A carrying hoop over a robot's tail has one of these at each side, 80 a year. Measure height from the ground, outward from the robot's centreline, and along from the wheel's axis. The upright flank is 186 mm out, with screw holes 41 to either side at 316 and 366 high. A 66 mm steering gear centred 160 out pokes through the flank at 351 to 359 high, and two 67 mm round frame ears do so at 293 and 340. Above, the hood curves in with a 94 mm radius to 477 high, and it must slide out from under the hoop. At 102 out the hoop meets an 18 mm long ring, the top of an oval 66 wide and 33 high that is centred 476 high and cut flat at 477.8, with a slot 32.4 × 7.4 mm at 484.5 high; a grip with the same slot follows. A lift brings 172 N and 8.8 N m to that end. Rain and sun.

This piece is a cover for the gear at its foot and a handle at its top. I loft one oval from 110 mm wide at the flank to 66 at the ring and cut away everything inside flank and hood. It clears the hood by 0.8 mm, so the hood slides.

Sintered PA12 suits a curved shell with bosses at 80 a year. The wall is 2.5 mm and the back is open, so powder falls out and the gear has about 8 mm of air. A round relief of 68.6 mm in the foot clears the lower ear. Four 9 mm bosses take thread-forming screws from inside the flank, so none shows.

A tongue 32 × 7 mm runs 32 mm through the ring into the grip and is glued. It is the weak spot: 8,800 / 243 = 36 MPa if it took the whole moment (its 3 mm corners leave 243 mm³ of the plain 32 × 7² / 6 = 261), against about 45 for the material. The glued end faces must share the load, and a lifting test has to prove it.

The model, in CadQuery:

```python
"""Rear horn."""

import math
import cadquery as cq

TRACK_Y = 160
HALF = 186
BELT_LOW = 293
HOOD_TOP = 477
SHOULDER_R = 94
SKIN = 2.5
LEDGE = 379
PILOT = 3.2
HOOP_W, HOOP_T, HOOP_Y, HOOP_CROWN, RING_W = 110, 33, 187, 3, 18
# Rows of the hoop: half width, y, z
HOOP_FOOT = [(HOOP_W / 2, HOOP_Y, z) for z in (BELT_LOW, 325, 357, 388)]
REAR_HORN = HOOP_FOOT + [(w / 2, y, z) for w, y, z in
                         ((106, 181, 418), (98, 167, 443), (87, 148, 461), (75, 126, 472), (66, 102, 476))]
SPIGOT_W, SPIGOT_IN, REAR_SPIGOT_H, REAR_SPIGOT_UP = 32, 14, 7, 8.5
HORN_SCREWS = [(x, z) for x in (-41, 41) for z in (316, 366)]
HORN_CHAMFER = 197
EAR_R = 33.5


def even(rows, count):
    """Rows at even steps on smooth curves through the given ones."""
    steps = [math.dist(a, b) for a, b in zip(rows, rows[1:])]
    rates = [[(v - u) / h for u, v in zip(a, b)] for a, b, h in zip(rows, rows[1:], steps)]
    slopes = [rates[0], *([2 * p * q / (p + q) if p * q > 0 else 0 for p, q in zip(a, b)] for a, b in zip(rates, rates[1:])), rates[-1]]
    out = []
    for i in range(count):
        s, k = i * sum(steps) / (count - 1), 0
        while k < len(steps) - 1 and s > steps[k]:
            s, k = s - steps[k], k + 1
        t, h = s / steps[k], steps[k]
        out.append([(1 - t) ** 2 * ((1 + 2 * t) * a + t * h * p) + t * t * ((3 - 2 * t) * b + (t - 1) * h * q)
                    for a, b, p, q in zip(rows[k], rows[k + 1], slopes[k], slopes[k + 1])])
    return out


def hoop_planes(rows):
    """A plane square to the hoop for each row."""
    planes = []
    for k, (_, y, z) in enumerate(rows):
        before, after = rows[max(k - 1, 0)], rows[min(k + 1, len(rows) - 1)]
        along = (0, after[1] - before[1], after[2] - before[2])
        planes.append(cq.Plane((0, y, z), (1, 0, 0), along))
    return planes


def oval(row, plane, by=0):
    """Two crowned faces and two round edges."""
    a, b = row[0] - by, HOOP_T / 2 - by
    r = b - HOOP_CROWN
    big = ((a - r) ** 2 + b ** 2 - r ** 2) / (2 * HOOP_CROWN)
    x, y = (a - r) * big / (big - r), r * (big - b) / (big - r)
    return (
        cq.Workplane(plane)
        .moveTo(x, -y)
        .threePointArc((a, 0), (x, y))
        .threePointArc((0, b), (-x, y))
        .threePointArc((-a, 0), (-x, -y))
        .threePointArc((0, -b), (x, -y))
        .close()
        .val()
    )


def loft(wires):
    """A smooth solid through the wires."""
    return cq.Workplane(obj=cq.Solid.makeLoft(wires))


END_Y, END_Z = REAR_HORN[-1][1:]
REAR_END = cq.Plane((0, END_Y, END_Z), (1, 0, 0), (0, -1, 0))

rows = even(REAR_HORN, 15)
planes = hoop_planes(rows)[:-1] + [REAR_END]
cavity_foot = cq.Plane((0, HOOP_Y, BELT_LOW + 14), (1, 0, 0), (0, 0, 1))

# The hollow hoop
body = loft([oval(r, p) for r, p in zip(rows, planes)])
cavity = loft([oval(r, p, SKIN) for r, p in zip(rows[:-1], [cavity_foot, *planes[1:-1]])])

# Screw posts and their pilot holes
screws = cq.Workplane("XZ", origin=(0, HALF - 1, 0)).pushPoints(HORN_SCREWS)
posts = screws.circle(9 / 2).extrude(-(HOOP_Y + 13 - (HALF - 1)))
pilots = screws.circle(PILOT / 2).extrude(-(HOOP_Y + 11 - (HALF - 1)))

# Room for the hood
shoulder = SHOULDER_R + 0.8
hood = (
    cq.Workplane("YZ")
    .moveTo(0, BELT_LOW - 1)
    .lineTo(HALF, BELT_LOW - 1)
    .lineTo(HALF, LEDGE)
    .lineTo(HALF + 0.8, LEDGE)
    .lineTo(HALF + 0.8, HOOD_TOP + 0.8 - shoulder)
    .tangentArcPoint((-shoulder, shoulder))
    .lineTo(0, HOOD_TOP + 0.8)
    .close()
    .extrude(200, both=True)
)

# The chamfer at the foot
chamfer = (
    cq.Workplane("YZ")
    .polyline([(HORN_CHAMFER - 1, BELT_LOW - 1.4), (HORN_CHAMFER + 10, BELT_LOW - 1.4), (HORN_CHAMFER + 10, BELT_LOW + 14)])
    .close()
    .extrude(60, both=True)
)

ear = cq.Workplane("XY", origin=(0, TRACK_Y, BELT_LOW)).circle(EAR_R + 0.8).extrude(16)

# The tongue that the horn sends through its ring into the grip
spigot = (
    cq.Workplane("XZ", origin=(0, END_Y + 3, END_Z + REAR_SPIGOT_UP))
    .rect(SPIGOT_W, REAR_SPIGOT_H)
    .extrude(3 + RING_W + SPIGOT_IN)
    .edges("|Y")
    .fillet(3)
)

result = (
    body.cut(cavity)
    .union(posts)
    .cut(pilots)
    .cut(hood)
    .cut(chamfer)
    .cut(ear)
    .union(spigot)
)
```
